The work tank of a spark erosion machine stands on a floor plate 1,078 mm wide and 590 mm deep. This part encloses its left, rear and right sides. Heights are from the floor's top, x from its left edge, y forward from its rear edge.

- The outside is flush with the floor's edges. A flat rim lies on top at 384 mm.
- At the front, a 6 mm thick door frame covers x = 195 to 1,078, flush with the floor's edge. A narrower panel fits inside the left side.
- A partition meets the rear side at x = 192 to 195.
- Right side: two round latch bosses, 34 mm in diameter, at y = 543 and heights 105 and 340. The lower is pulled forward with about 270 N.
- Rear side: M16 cable fittings at x = 165, height 365, and x = 985, height 362.
- Oil (0.85 kg/l) stands up to 334 mm deep. No leaks.
- 200 tanks a year.

Three sides could be three plates, but one sheet bent twice into a U leaves no corner seams at the rear to leak. It is laser-cut from 3 mm S235 with every hole in the flat, then bent at 3 mm inner radius, without tools of its own. At 200 a year that suits.

The wall is 384 mm high, from floor to rim. The left side runs the full 590 mm to the front; the right stops at 584 mm, so the 6 mm door frame covers its end.

Three millimetres is ample against the oil. Even as a strip standing free from the floor, one metre of wall takes ½ x 2,785 Pa x 0.334 m x 0.111 m = 52 N m at its foot. Over 1,500 mm³ that is 35 MPa.

The latch bosses pass through the right side, and their pull runs along the sheet, its stiff direction. Their holes measure 34.3 mm: at 34 mm, like the bosses themselves, they would leave no play for the laser's tolerance. Both holes reach below the oil, so each boss is welded in tight all round. The two 16.5 mm cable holes stay nearly 20 mm above the 334 mm of oil.

CAD program (build123d, mm):

```python
"""Tank wall. The floor's top lies at z = 3, its left edge at x = -645 and its rear edge at y = 300; y grows toward the rear."""

from build123d import *

UP = (0, 0, 1)
RIGHT = (1, 0, 0)
BACK = (0, 1, 0)
AXES = {"X": RIGHT, "Y": BACK, "Z": UP}
CUT = Mode.SUBTRACT


def facing(point, way, across=None):
    """A place at the point with its z along way, and its x along across."""
    return Location(Plane(origin=point, z_dir=way, x_dir=across))


Y_TRAVEL = 250
BED_TOP = 675
WAY_GAP = 4
TABLE_Y = Y_TRAVEL / 2
SADDLE = Pos(0, TABLE_Y, BED_TOP)
X_LAND = 120
SLIDE_H = 99
TABLE = SADDLE * Pos(0, 0, X_LAND + WAY_GAP + SLIDE_H)
TANK_T = 3
TANK_LEFT, TANK_RIGHT, TANK_FRONT, TANK_REAR, TANK_TOP = -645, 433, -290, 300, 390
WALL_TOP = TANK_TOP - TANK_T
JAMB_T = 6
LATCH_Y = -243
LATCH_ZS = (108, 343)
LATCHES = [TABLE * facing((TANK_RIGHT + 3, LATCH_Y, z), RIGHT, BACK) for z in LATCH_ZS]
LATCH_BOSS_D = 34
LATCH_BOSS_PLAY = 0.3  # for the laser's tolerance; the weld closes it
TANK_ELBOW = TABLE * facing((340, TANK_REAR, 365), BACK, UP)
LEVEL_LEAD_X = -480
LEVEL_ELBOW = TABLE * facing((LEVEL_LEAD_X, TANK_REAR, 368), BACK, UP)
BASE = Location()


def rounds(d, span, places=(BASE,), mode=Mode.ADD):
    """A cylinder over the span along z of each place."""
    with Locations(*places), Locations((0, 0, sum(span) / 2)):
        Cylinder(d / 2, abs(span[1] - span[0]), mode=mode)


def bores(d, span, places=(BASE,)):
    rounds(d, span, places, CUT)


def across(axis, at):
    """The sketch plane square to an axis: (y, z) across X, (x, z) across Y, (x, y) across Z."""
    return {"X": Plane.YZ.offset(at), "Y": Plane.XZ.offset(-at), "Z": Plane.XY.offset(at)}[axis]


def run(sketch, axis, span, mode=Mode.ADD):
    extrude(sketch.sketch, amount=max(span) - min(span), dir=AXES[axis], mode=mode)


def fold(axis, points, t, span, radius=0):
    """Bent sheet along an axis. The points follow one face, the metal lies to their left, and each bend has an inner radius of t, if no other is given."""
    near = [Vector(*p) for p in points]
    ways = [(b - a).normalized() for a, b in zip(near, near[1:])]
    lefts = [Vector(-w.Y, w.X) for w in ways]
    far = [p + (a + b) * (t / (1 + a.dot(b))) for p, a, b in zip(near, [lefts[0], *lefts], [*lefts, lefts[-1]])]
    with BuildSketch(across(axis, min(span))) as outline:
        Polygon(*[(p.X, p.Y) for p in near + far[::-1]], align=None)
        for k in range(1, len(near) - 1):
            outer, inner = (near[k], far[k]) if ways[k - 1].cross(ways[k]).Z > 0 else (far[k], near[k])
            fillet(outline.vertices().sort_by_distance(inner)[0], radius or t)
            fillet(outline.vertices().sort_by_distance(outer)[0], (radius or t) + t)
    run(outline, axis, span)


def seen_from(frame, places):
    return [frame.inverse() * place for place in places]


with BuildPart() as wall:
    fold("Z", [(TANK_RIGHT, TANK_FRONT + JAMB_T), (TANK_RIGHT, TANK_REAR), (TANK_LEFT, TANK_REAR), (TANK_LEFT, TANK_FRONT)], TANK_T, (TANK_T, WALL_TOP))
    bores(LATCH_BOSS_D + LATCH_BOSS_PLAY, (-10, 0), seen_from(TABLE, LATCHES))
    bores(16.5, (-TANK_T, 0), seen_from(TABLE, [TANK_ELBOW, LEVEL_ELBOW]))

result = wall.part
```
